A small robot arm turns on a ball bearing, 26 mm outside and 5 mm wide, which this cover must hold central on the base housing. Heights are from the desk and positions from the turning axis, y rearward: the housing's rim is at z 26, 54 mm wide, its sides running from y 38 to y -14.5 and its front bowed out to y -27.5, with 3 mm pegs 2.4 high at x ±23.5, y 34.5; the bearing's underside is at z 23.6, where the housing supports its outer ring, 23.1 mm across inside, forward of y -2; and the motor's ears are at z 21.2, with M3 screws at x ±17.5, y 8 that run into nuts below. The arm's underside sweeps over at z 30.5, and its foot, 21 mm across, passes down to the inner ring. The bearing takes about 2.2 N of weight and 0.13 N m of tipping, beside a motor at up to 60 °C; 100 are needed a year.

Two screws can do two jobs here, holding the cover down and clamping the motor. Bosses 7 mm across therefore reach down 4.8 mm to the ears.

The plate is 3.6 mm thick and ends at z 29.6, 0.9 mm below the sweeping arm. The screw heads are countersunk 0.2 mm below the surface for the same reason.

The bearing enters from below into a 26.1 mm seat, against a 1 mm lip. The lip's bore is 23.6 mm, so it touches only the outer ring and clears the foot. The seat is 4.8 mm deep for a 5 mm bearing, so the ring stands 0.2 mm proud and the housing can clamp it.

It is printed in PETG, for the heat, on its upper face. Seat and bosses then grow upward without support. One peg hole is round and the other a slot, so print error does not jam them.

The part in CadQuery (millimetres):

```python
"""Base top, the way up it is fitted; z = 0 is the housing's rim, 26 mm above the desk."""

import cadquery as cq

PLAY = 0.15  # a side, where prints push together
EDGE = 0.4  # lead-in of the bearing's seat
M3 = 3
M3_CLEAR = 3.3
LAYER = 0.2  # thicknesses that mate are whole layers
SUNK_HEAD, SUNK_HEAD_H, UNDER_FLUSH = 5.5, 1.65, 0.2  # ISO 7046 M3, let in below the face
PEG_D, PEG_H = 3, 2.4
CAN_OFFSET = 8
EAR_PITCH = 35
EAR_W = 7
BEARING_D = 26
BEARING_W = 5
BEARING_PLAY = 0.1  # both rings are a light push, and are held from the side
BASE_W, BASE_H, BASE_NOSE, BASE_CORNER, BASE_BACK = 54, 29.6, -27.5, -14.5, 38
TOP_T = 3.6
SHELL_H = BASE_H - TOP_T
BASE_PEG = (BASE_W / 2 - 3.5, BASE_BACK - 3.5)
LIP_T, LIP_D, SEAT_WALL = 1, 23.6, 2.6  # the bearing's seat under the top
BEARING_Z = BASE_H - LIP_T - BEARING_W
HUB_FLANGE_T = 2
HUB_Z = BEARING_Z - HUB_FLANGE_T
BASE_MOTOR_Z = HUB_Z - 2 * LAYER


def both(x, *rest):
    return [(x, *rest), (-x, *rest)]


def peg_holes(reach):
    """A round hole and a slot for two pegs on the x axis, each this far from the middle."""
    d = PEG_D + 2 * PLAY
    return (
        cq.Workplane("XY")
        .moveTo(reach, 0)
        .circle(d / 2)
        .moveTo(-reach, 0)
        .slot2D(4 * PLAY + d, d)
        .extrude(PEG_H + LAYER)
    )


def sunk_hole(depth):
    """Clearance hole and countersink for an M3 screw to ISO 7046, from z = 0 down."""
    r = SUNK_HEAD / 2 + PLAY
    rim = UNDER_FLUSH + SUNK_HEAD_H - (r - M3 / 2)
    return (
        cq.Workplane("XZ")
        .polyline([
            (0, 0),
            (r, 0),
            (r, -rim),
            (M3_CLEAR / 2, -rim - (r - M3_CLEAR / 2)),
            (M3_CLEAR / 2, -depth),
            (0, -depth),
        ])
        .close()
        .revolve(360, (0, 0, 0), (0, 1, 0))
    )


def base_outline():
    return (
        cq.Workplane("XY")
        .moveTo(BASE_W / 2, BASE_CORNER)
        .lineTo(BASE_W / 2, BASE_BACK)
        .lineTo(-BASE_W / 2, BASE_BACK)
        .lineTo(-BASE_W / 2, BASE_CORNER)
        .threePointArc((0, BASE_NOSE), (BASE_W / 2, BASE_CORNER))
        .close()
    )


top = base_outline().extrude(TOP_T)
top = top.faces(">Z").edges().chamfer(0.6)
top = top.faces("<Z").edges().chamfer(0.2)

seat_depth, seat_r = SHELL_H - BEARING_Z - LAYER, (BEARING_D + BEARING_PLAY) / 2
seat_top = BEARING_W - LAYER - seat_depth

# the bearing goes in from below, against a lip
top = top.union(cq.Workplane("XY").circle(BEARING_D / 2 + SEAT_WALL).extrude(-seat_depth))

# bosses that bear on the motor's ears
top = top.union(
    cq.Workplane("XY")
    .pushPoints(both(EAR_PITCH / 2, CAN_OFFSET))
    .circle(EAR_W / 2)
    .extrude(-(SHELL_H - BASE_MOTOR_Z))
)

seat = (
    cq.Workplane("XZ")
    .polyline([
        (0, -seat_depth),
        (seat_r + EDGE, -seat_depth),
        (seat_r, -seat_depth + EDGE),
        (seat_r, seat_top),
        (LIP_D / 2, seat_top),
        (LIP_D / 2, TOP_T),
        (0, TOP_T),
    ])
    .close()
    .revolve(360, (0, 0, 0), (0, 1, 0))
)
top = top.cut(seat)

for place in both(EAR_PITCH / 2, CAN_OFFSET, TOP_T):
    top = top.cut(sunk_hole(BASE_H - BASE_MOTOR_Z).translate(place))

top = top.cut(peg_holes(BASE_PEG[0]).translate((0, BASE_PEG[1], 0)))

result = top
```
